Three loose blades of a mower swing on steel pins. This part holds the pins' upper ends and turns them.

- Datum: the shaft's axis, and the blades' underside as z = 0.
- Pins: three, evenly spaced at a radius of 104 mm. Shank 5 mm, head 8 x 1.6 mm with its underside at z = 11. A second disc holds their lower ends.
- Blades: 0.8 mm thick, 19 mm wide, reaching 36 mm from the pin. They must be free to swing right round.
- Drive: a hexagon, 20 mm across flats. Hub and lower disc clamp this part between z = 15 and z = 18.
- Loads: 34 N outward on each pin at 2,400 rpm, 0.6 N·m, and stones.
- Fixed ribs pass above at z = 19.5.
- Wet clippings. 40,000 a year.

The pins must never work loose, so the carrier is moulded round their heads. PA6-GF30 takes the blows from stones and can be injected round inserts.

The centre is a flat, 3 mm thick, with a hexagon hole of 20.25 mm. From there the plate slopes down to a flat ring whose underside is at z = 4. A blade folded inward reaches a radius of about 68 mm; the ring begins there and the slope rises inward from it, so a blade clears the plate by about 3 mm all the way round.

At each pin a boss of 13.4 mm reaches from 2.4 mm above the head down to 0.4 mm over the blade. This guides nearly 10 mm of the shank: 34 N on 5 x 9.8 mm is 0.7 MPa on average. The blade pulls 5.7 mm below the middle of that length, and this adds 6 x 34 x 5.7 / (5 x 9.8²) = 2.4 MPa at the boss's lower end. Even without the second disc's help that makes only about 3 MPa, which leaves the rest for stones. It also keeps the blade from riding up. A rib 2 mm thick ties each boss inward to the slope. The highest face is at z = 18, under the fixed ribs.

The model, in build123d:

```python
"""Blade carrier. The brief's z = 0, the blades' underside, lies here at z = CUT_HIGH = 60."""

import math
from build123d import *

WALL = 3
DRAFT = 1                      # degrees, where nothing else is said
HUB_FLATS = 20
CUT_HIGH = 60
DISC_R = 114
DISC_HUB_Z = 72
PIVOT_R = 104
BLADES = 3
BLADE_T = 0.8
PIN_D = 5
PIN_L = 15.8
PIN_HEAD = (8, 1.6)
PIN_SEAT_Z = 71
PIN_NECK = (3.2, 11.05, 13.65)


def tan(degrees):
    return math.tan(math.radians(degrees))


def polar(r, degrees, centre=(0, 0)):
    return centre[0] + r * math.cos(math.radians(degrees)), centre[1] + r * math.sin(math.radians(degrees))


def inset(corners, d):
    """The polygon with each side moved inward by d."""
    p = [Vector(c[0], c[1]) for c in corners]
    turn = math.copysign(1, sum(a.cross(b).Z for a, b in zip(p, p[1:] + p[:1])))
    normals = [Vector(0, 0, turn).cross((b - a).normalized()) for a, b in zip(p, p[1:] + p[:1])]
    moved = [q + (n + m) * (d / (1 + n.dot(m))) for q, n, m in zip(p, normals[-1:] + normals, normals)]
    return [(q.X, q.Y, *c[2:]) for q, c in zip(moved, corners)]


def outline(corners, z=0, d=0):
    """A closed outline at height z through corners (x, y, radius), moved inward by d; the radii follow."""
    p, n = [Vector(c[0], c[1], z) for c in inset(corners, d)], len(corners)
    turn, ends = math.copysign(1, sum(a.cross(b).Z for a, b in zip(p, p[1:] + p[:1]))), []
    for i, c in enumerate(corners):
        a, b = (p[i - 1] - p[i]).normalized(), (p[(i + 1) % n] - p[i]).normalized()
        r = max(c[2] - d * math.copysign(1, b.cross(a).Z * turn), 0.3) if len(c) > 2 and c[2] else 0
        half = math.acos(max(a.dot(b), -1)) / 2
        middle = p[i] + (a + b).normalized() * (r / math.sin(half) - r) if r else None
        ends.append((p[i] + a * (r / math.tan(half)), middle, p[i] + b * (r / math.tan(half)), r))
    edges = []
    for e, following in zip(ends, ends[1:] + ends[:1]):
        if e[3]:
            edges.append(Edge.make_three_point_arc(*e[:3]))
        edges.append(Edge.make_line(e[2], following[0]))
    return Wire(edges)


def prism(corners, z0, z1, d=0):
    return Solid.extrude(Face(outline(corners, z0, d)), (0, 0, z1 - z0))


def stack(*wires):
    return Solid.make_loft(list(wires), ruled=True)


def hexagon(flats, r=0):
    return [(*polar(flats / math.sqrt(3), 60 * k), r) for k in range(6)]


def pad(corners, root, tip, d=0, draft=DRAFT):
    """A drafted prism that has the outline (moved inward by d) at height root, and narrows toward height tip."""
    return stack(outline(corners, root, d), outline(corners, tip, d + abs(tip - root) * tan(draft)))


def peg(at, d, root, tip, draft=DRAFT):
    """A drafted round boss or core pin at (x, y): d across at height root, narrowing toward height tip."""
    base, h = Plane((*at, root), z_dir=(0, 0, math.copysign(1, tip - root))), abs(tip - root)
    return Solid.make_cone(d / 2, d / 2 - h * tan(draft), h, base) if draft else Solid.make_cylinder(d / 2, h, base)


def rib(a, b, root, tip, t=2, draft=0.6):
    """A drafted rib from a to b, t thick at height root."""
    across = Vector(b[1] - a[1], a[0] - b[0]).normalized() * (t / 2)
    return pad([(p[0] + s * across.X, p[1] + s * across.Y) for p, s in ((a, 1), (b, 1), (b, -1), (a, -1))], root, tip, draft=draft)


def turned(profile, at=(0, 0)):
    """A solid of revolution about an upright axis at (x, y), from its section (r, z, corner radius)."""
    return Solid.revolve(Face(Plane.XZ * outline(profile)), 360, Axis.Z).moved(Location((*at, 0)))


def around(shape, count, start=0):
    return [shape.rotate(Axis.Z, start + 360 * k / count) for k in range(count)]


def ring(outside, inside, z0, z1, edge=0.3):
    """A plain ring with its outer edges broken."""
    r, R = inside / 2, outside / 2
    return turned([(r, z0), (R - edge, z0), (R, z0 + edge), (R, z1 - edge), (R - edge, z1), (r, z1)])


def circle_of(r, count, start=0, centre=(0, 0)):
    return [polar(r, start + 360 * k / count, centre) for k in range(count)]


CUT = Mode.SUBTRACT
PIVOTS = circle_of(PIVOT_R, BLADES, 60)


def blade_pins():
    return [make_blade_pin().solid().moved(Location((*at, PIN_SEAT_Z))) for at in PIVOTS]


def blade_pin_blank():
    r, (head, high) = PIN_D / 2, PIN_HEAD
    return turned([(0, high), (head / 2, high, 0.5), (head / 2, 0), (r, 0), (r, -PIN_L + 0.6), (r - 0.5, -PIN_L), (0, -PIN_L)])


def make_blade_pin():      # z = 0 is under the head
    neck, start, end = PIN_NECK
    with BuildPart() as pin:
        add(blade_pin_blank())
        add(ring(PIN_D + 2, neck, -end, -start), mode=CUT)
    return pin.part


z = DISC_HUB_Z + WALL
with BuildPart() as carrier:
    add(turned([(0, z), (38, z), (68, CUT_HIGH + 4), (DISC_R - 2, CUT_HIGH + 4), (DISC_R - 2.1, CUT_HIGH + 7), (68.6, CUT_HIGH + 7), (38.6, z + WALL), (0, z + WALL)]))
    add([peg(at, 13.4, CUT_HIGH + 5, end) for at in PIVOTS for end in (PIN_SEAT_Z + PIN_HEAD[1] + 2.4, CUT_HIGH + BLADE_T + 0.4)])
    add(around(rib((62, 0), (PIVOT_R - 4, 0), CUT_HIGH + 6.5, PIN_SEAT_Z - 0.5, 2), BLADES, 60))
    add([prism(hexagon(HUB_FLATS + 0.25, 1), z - 1, z + 4), *blade_pins()], mode=CUT)

result = carrier.part
```
